The gripper's housing needs a marking with its type number and highest air pressure, readable at arm's length. It goes into a shallow recess on the front: 14 mm wide, 30 mm high and 0.1 mm deep, with corners of R2, in dark olive anodised aluminium. Nothing may stand proud of the face, because users clamp the housing by its flats. Expect greasy fingers and wiping with a cloth. The print is supplied as artwork and runs along the longer side. We build 1,000 grippers a year, one marking on each.

The marking has to stay on under greasy fingers and lie flush. I choose white self-adhesive polyester film, 0.1 mm thick in all, which fills the recess's depth exactly and stands out against the dark housing. Paper would soak up the grease.

The shape is a slot of 9.5 x 24.5 mm with full round ends. It has no corners for a cloth to catch and lift. It leaves 2.25 mm on each side of the recess and 5.5 mm in all along its length, so it can be placed by hand without riding up on an edge. The straight middle, 15 mm long, takes the text.

A steel-rule die cuts the outline from printed strip. For a thousand flat pieces a year that is a cheap tool, and it repeats the round ends cleanly.

CAD program (OpenSCAD, mm):

```openscad
// Label.

$fn = 96;

LABEL_WIDTH = 9.5;
LABEL_LENGTH = 24.5;
LABEL_THICKNESS = 0.1;

module slot_overall(length, width) {
    hull()
        for (y = [-1, 1])
            translate([0, y * (length - width) / 2])
                circle(d = width);
}

linear_extrude(height = LABEL_THICKNESS)
    slot_overall(LABEL_LENGTH, LABEL_WIDTH);
```
